Four of these screws hold each end cap on an aluminium air cylinder, and the machine's mounting foot bolts to the same four places with M5 screws. From the seat under the head, the cap is 19.5 mm thick with a 5.5 mm hole; behind it the barrel has an M5 thread 18 mm deep. Outward, the cap's end face is 11.5 mm from the seat, in a pocket 8.8 mm wide at the seat.

Air peaks of 21 bar on the 32 mm bore pull each screw with about 420 N, and tightening is to 3 N m with a 5 mm hexagon key. The screw must not stand out of the end face. Annual need: 40,000.

The foot's thread goes into the screw's own head, so the casting needs no extra threads. At 40,000 a year the blank is cold-headed from 23MnB4 and its thread rolled; the head is then drilled and tapped, and the screw hardened to class 8.8 and zinc-plated.

The head is 8.5 mm across and 11.3 mm long, 0.2 mm below the end face. A hexagon socket, 5.1 mm across flats and 3 mm deep, lies above the M5 thread, which runs on to 8.2 mm. The drill's full diameter stops at 9.5 mm. That leaves a 1.8 mm ring to join shank and head: the preload of about 3,000 N shears it at 3,000 / (π x 5 x 1.8) = 106 MPa.

The 35 mm shank reaches 15.5 mm into the barrel, three diameters, which suits aluminium, and stops 2.5 mm short of the thread's end.

The part in CadQuery (millimetres):

```python
"""Cap screw."""

from math import cos, radians, tan
import cadquery as cq

M5 = (5, 0.8, 4.2)
DRILL_POINT = 118
SCREW_L = 35
SCREW_HEAD_D = 8.5
SCREW_HEAD_L = 11.3
SCREW_SOCKET, SCREW_SOCKET_DEPTH, SCREW_TAP_DEPTH, SCREW_DRILL_DEPTH = 5.1, 3, 8.2, 9.5

shank, head = M5[0] / 2, SCREW_HEAD_D / 2
screw = (
    cq.Workplane("XZ")
    .polyline([
        (0, -SCREW_L),
        (shank - 0.5, -SCREW_L),
        (shank, 0.5 - SCREW_L),
        (shank, -0.2),
        (shank + 0.2, 0),
        (head - 0.3, 0),
        (head, 0.3),
        (head, SCREW_HEAD_L - 0.5),
        (head - 0.5, SCREW_HEAD_L),
        (0, SCREW_HEAD_L),
    ])
    .close()
    .revolve(360, (0, 0, 0), (0, 1, 0))
)

socket = (
    cq.Workplane("XY", origin=(0, 0, SCREW_HEAD_L))
    .polygon(6, SCREW_SOCKET / cos(radians(30)))
    .extrude(-SCREW_SOCKET_DEPTH)
)

thread, drill = M5[0] / 2, M5[2] / 2
tip = drill / tan(radians(DRILL_POINT / 2))
tapped = (
    cq.Workplane("XZ", origin=(0, 0, SCREW_HEAD_L))
    .polyline([
        (0, 0),
        (thread, 0),
        (thread, -SCREW_TAP_DEPTH),
        (drill, -SCREW_TAP_DEPTH),
        (drill, -SCREW_DRILL_DEPTH),
        (0, -SCREW_DRILL_DEPTH - tip),
    ])
    .close()
    .revolve(360, (0, 0, 0), (0, 1, 0))
)

result = screw.cut(socket).cut(tapped)
```
